Our controller board sits on an aluminium tray in a sweeper, where dust and some damp get in. It needs a cover that its plugs go through.

The board is 160 × 100 × 1.6 mm and stands 10 mm above the tray. Its middle is the datum. M3 screws go down through the board into standoffs at x ±75, y ±45.

All plugs go in from above:

- seven power plugs at y 39, x −60 to 60 in steps of 20, each needing 17 × 12 mm;
- ten signal plugs at y −41, x −63 to 63 in steps of 14, needing 11.5 × 9, but 13.2 × 9 for the first;
- one more signal plug at x −68, y −8.

The cover may reach 90 mm to the left, 85 to the right, 62 forward and 60 back. The tray shakes with the machine. We build 100 a year.

Eighteen openings and four posts in one small box would need a costly mould, and 100 a year doesn't pay for it. Printed in PA12 powder it needs no tool, and nylon stands the shaking.

The cover is a box with 2 mm walls and 2 mm of room round the board. It measures 168 × 108 mm outside, within the space given. Its top lies 14 mm above the board. The walls reach down past the board and end 0.3 mm above the tray, a gap that a bead of silicone closes.

Four posts, 6.4 mm thick with 3.4 mm holes, stand on the board at its screws. The same screws then hold cover and board, and the posts keep the top from being pressed in.

Each plug has its own opening, large enough to pass it, but the plug doesn't close it. These JST plugs have no seals, and the signal plugs, once home, end about 9.8 mm above the board, 2.2 mm short of the top's underside. The power plugs are taller and stand out through theirs, with a gap all round. Left so, the openings would let dust and damp in. Once the plugs are in and tested, we therefore fill all eighteen with neutral-cure silicone paste. Above a signal plug it is pressed in round the wires until it rests on the plug, and fills the opening up to the top's outer face, 4.2 mm deep. Round the housing of a power plug it fills the top's full 2 mm, and it covers the plug's back too, where the wires go in. It is cut out to change a plug. The thinnest bar between two openings is 1.65 mm.

CAD program (build123d, mm):

```python
"""Board cover. Held by the board's screws and bedded on the tray in silicone; each plug goes in through its own opening, which silicone then closes."""

from build123d import *

BOARD = (160, 100)
BOARD_HOLES = [(x, y) for x in (-75, 75) for y in (-45, 45)]
BOARD_T = 1.6
BOARD_LIFT = 10
BOARD_R, BOARD_COVER, BOARD_COVER_T, BOARD_ROOM = 3, 14, 2, 2  # the cover's top above the board, its wall, and the room round the board
POWER_OPENING, CAN_OPENING, SIGNAL_OPENING = (17, 12), (13.2, 9), (11.5, 9)  # in the cover, for the plugs JST VHR-4N, XHP-4 and XHP-3
BOARD_SOCKETS = {  # keyed, upright: power along the rear edge, signals along the front
    **{name: (x, 39) for name, x in zip(("24 V", "shaker", "flap", "roller rod", "left rod", "right rod", "lights"), range(-60, 61, 20))},
    **{name: (x, -41) for name, x in zip(("CAN", "encoder", "sonar 1", "sonar 2", "sonar 5", "sonar 6", "sonar 3", "sonar 4", "fan", "stop"), range(-63, 64, 14))},
    "12 V": (-68, -8),
}
UP = (Align.CENTER, Align.CENTER, Align.MIN)


def rod(diameter, z0, z1, x=0, y=0, mode=Mode.ADD):
    with Locations((x, y, z0)):
        Cylinder(diameter / 2, z1 - z0, align=UP, mode=mode)


def rounded_block(length, width, radius, z0, z1, x=0, y=0, mode=Mode.ADD):
    with BuildSketch() as shape:
        RectangleRounded(length, width, radius)
    extrude(Pos(x, y, z0) * shape.sketch, amount=z1 - z0, mode=mode)


inside, foot, top = [size + 2 * BOARD_ROOM for size in BOARD], 0.3 - BOARD_LIFT - BOARD_T, BOARD_COVER
with BuildPart() as cover:
    rounded_block(*(size + 2 * BOARD_COVER_T for size in inside), BOARD_R + BOARD_COVER_T, foot, top)
    rounded_block(*inside, BOARD_R, foot, top - BOARD_COVER_T, mode=Mode.SUBTRACT)
    for x, y in BOARD_HOLES:
        rod(6.4, 0, top, x, y)
        rod(3.4, 0, top, x, y, Mode.SUBTRACT)
    for name, (x, y) in BOARD_SOCKETS.items():
        opening = POWER_OPENING if y > 0 else CAN_OPENING if name == "CAN" else SIGNAL_OPENING
        rounded_block(*opening, 1.5, top - BOARD_COVER_T, top, x, y, Mode.SUBTRACT)

result = cover.part
```
